Condensate leaves a cabinet's drip pan through a 22 mm outlet 138 mm above the room floor, while the fans hold the cabinet up to 340 Pa below room pressure; the drain must let water out and no air in. It ends in a 22 mm socket 46 mm above the floor, 217 mm in front of the pan outlet and 82 mm to its left, pointing left. Apart from the drop from the pan, everything must fit below a floor plate whose underside is 86 mm up, and water runs all year: cold condensate, and hot, scaly overflow from the humidifier, which empties into the same pan.

A suction of 340 Pa holds up 35 mm of water, so the pan must stand more than that above the trap's overflow level. I bend one piece of 22 x 1 mm copper tube: straight down from the pan, round a dip, up at 45° to a crest, then down to the outlet.

The crest's inside bottom is at 62 mm, which gives about 75 mm of head under the pan, twice what the suction needs. The top of the bore at the dip is at 26 mm, so 36 mm of water seals it when the flow stops.

The height just suffices: the dip clears the room floor by 5 mm and the crest clears the floor plate by about 3 mm. Every bend has a 33 mm radius, 1.5 times the tube, so one mandrel tool makes them all and no joint lies inside the trap.

Copper stands the hot water, but scale will settle in the dip, and the trap has no plug to clean it through. At each service, with the fans off, descaler that is safe for copper must be poured into the pan outlet, left to stand in the dip and flushed out with clean water.

The model, in FreeCAD:

```python
"""Trap. Z is up from the room floor and Y points to the rear; the pan outlet is at X = 0, Y = 350."""

import math
import FreeCAD as App
import Part
from FreeCAD import Vector

WIDTH = 2515
THIN = 1.2
PANEL = 25.5
FX = WIDTH / 2 - PANEL
PAN_X = 1200
PAN_BACK = 375
PAN_LOW = 136
PAN_FALL = 0.6
PAN_TILT = 1
DRAIN_X = -1150
DRAIN_Y = 350
TRAP = 22
TRAP_WALL = 1
TRAP_R = 33
TRAP_LOW, TRAP_HIGH, TRAP_END = 16, 72, 46  # 75 of head against the fans' suction, and 36 of seal

PAN_SLOPE = App.Placement(Vector(-PAN_X, PAN_BACK, PAN_LOW), App.Rotation(Vector(0, 1, 0), -PAN_FALL))  # from the lowest corner
DRAIN = (
    PAN_SLOPE
    * App.Placement(Vector(0, 0, 0), App.Rotation(Vector(1, 0, 0), -PAN_TILT))
    * App.Placement(Vector(DRAIN_X + PAN_X, DRAIN_Y - PAN_BACK, THIN), App.Rotation())
)
TRAP_DIP = Vector(0, DRAIN_Y, TRAP_LOW + TRAP_R - TRAP_R * math.tan(math.radians(135 / 2)))  # the corners of the trap's centre line
TRAP_CREST = TRAP_DIP + Vector(0, -1, 1) * (TRAP_HIGH + 4 - TRAP_DIP.z)
DRAIN_OUT = Vector(-FX - 0.5, TRAP_CREST.y - 110, TRAP_END)


def bent_path(points, radius):
    edges = []
    last = points[0]
    for before, corner, after in zip(points, points[1:], points[2:]):
        a = (before - corner).normalize()
        b = (after - corner).normalize()
        half = a.getAngle(b) / 2
        setback = radius / math.tan(half)
        bend_start = corner + a * setback
        bend_end = corner + b * setback
        bend_mid = corner + (a + b).normalize() * (radius / math.sin(half) - radius)
        edges.append(Part.LineSegment(last, bend_start).toShape())
        edges.append(Part.Arc(bend_start, bend_mid, bend_end).toShape())
        last = bend_end
    edges.append(Part.LineSegment(last, points[-1]).toShape())
    return Part.Wire(edges)


def trap_path(start):
    out = DRAIN_OUT - Vector(DRAIN_X, 0, 0)
    return bent_path([start, TRAP_DIP, TRAP_CREST, Vector(0, out.y, out.z), out], TRAP_R)


def sweep_circle(path, start, radius):
    profile = Part.Wire([Part.makeCircle(radius, start, Vector(0, 0, -1))])
    return path.makePipeShell([profile], True, False)


start = Vector(0, DRAIN_Y, DRAIN.Base.z - 0.2)
path = trap_path(start)
d = TRAP
wall = TRAP_WALL

result = sweep_circle(path, start, d / 2).cut(sweep_circle(path, start, d / 2 - wall))
Part.show(result)
```
